- Four of these carry a walking toy, two in each foot: 400,000 a year.
- Each turns on a dry 2 mm steel pin, between faces 14.4 mm apart.
- A soft tyre goes on it: 10 mm wide, 11 mm outside, bore 7.6 to 7.8 mm when free. It must not creep off.
- The front rollers may turn one way only. A pawl, 2.4 mm wide, drops on them by its own weight, between 4.6 and 7 mm from the roller's middle. Its pivot is 7.3 mm behind and 5.2 mm above the roller's axis.
- Before the pawl catches, the tread may roll back 2.5 mm at most.
- With the toy pressed down and its leg held in mid-stroke, the tread takes 16 N.
- The rear rollers have no pawl, but should be the same piece.
- Smooth indoor floors, with dust and hair.

The roll-back limit sets the ratchet. The tread is 34.6 mm round, so 16 teeth give steps of 2.16 mm; 13 would already exceed 2.5 mm. The teeth are 0.8 mm high with a radial face on one side, and fill the last 3 mm of the width, under the pawl. At a radius of 4 mm, 16 N at the tread becomes 22 N on one tooth. Over 2.4 × 0.8 mm that is 11 MPa.

The tyre sits on a seat 8 to 8.2 mm across, so it is stretched by 0.4 mm. A 9.4 mm flange keeps it off the ratchet.

Acetal runs dry on steel, and the 2.2 mm bore leaves 0.1 mm a side. A ring-shaped recess, 7 mm deep, cores the tyre's end down to two walls of about 0.9 mm, which avoids sinks under the first 7 mm of the seat. The last 3 mm, by the flange, are solid and 3 mm thick, so they may sink. Acetal shrinks by about 2%, which makes that some 0.06 mm; the tyre, stretched by 0.2 mm a side, takes it up. Tyre seat and ratchet form in opposite halves of the mould, so it opens without slides.

CAD program (OpenSCAD, mm):

```openscad
// Roller. A tyre seat with a ratchet at one side

$fn = 96;

PIN_D = 2;
RUN = 0.1;
ROLLER_HALF = 7;
TYRE_SEAT = 4;
TYRE_W = 10;
RATCHET_TEETH = 16;
RATCHET_R = [3.6, 4.4];
RATCHET_FACE = 77;

eps = 0.01;
pitch = 360 / RATCHET_TEETH;

function polar(radius, angle) = radius * [cos(angle), sin(angle)];

// A body of revolution from [radius, height] points, closed to its axis.
module turned(profile) {
    rotate_extrude()
        polygon([
            [0, profile[0][1]],
            each profile,
            [0, profile[len(profile) - 1][1]]
        ]);
}

// A hole along z with a lead-in at each end.
module bore(radius, low, high, lead = 0.25) {
    turned([
        [radius + lead, low - eps],
        [radius + lead, low],
        [radius, low + lead],
        [radius, high - lead],
        [radius + lead, high],
        [radius + lead, high + eps]
    ]);
}

module ratchet() {
    polygon([
        for (k = [0 : RATCHET_TEETH - 1], r = RATCHET_R)
            polar(r, RATCHET_FACE + k * pitch)
    ]);
}

module roller() {
    difference() {
        union() {
            turned([
                [TYRE_SEAT - 0.2, -ROLLER_HALF],
                [TYRE_SEAT, 0.4 - ROLLER_HALF],
                [TYRE_SEAT + 0.1, TYRE_W - ROLLER_HALF],
                [RATCHET_R[1] + 0.3, TYRE_W - ROLLER_HALF],
                [RATCHET_R[1] + 0.3, TYRE_W - ROLLER_HALF + 1]
            ]);
            translate([0, 0, TYRE_W - ROLLER_HALF + 1 - eps])
                linear_extrude(2 * ROLLER_HALF - TYRE_W - 1 + eps)
                    ratchet();
        }

        // ring-shaped pocket, open at the bottom
        rotate_extrude()
            polygon([
                [1.93, -ROLLER_HALF - eps],
                [3.15, -ROLLER_HALF - eps],
                [3.15, -ROLLER_HALF],
                [3.08, 0],
                [2, 0],
                [1.93, -ROLLER_HALF]
            ]);

        bore(PIN_D / 2 + RUN, -ROLLER_HALF, ROLLER_HALF);
    }
}

roller();
```
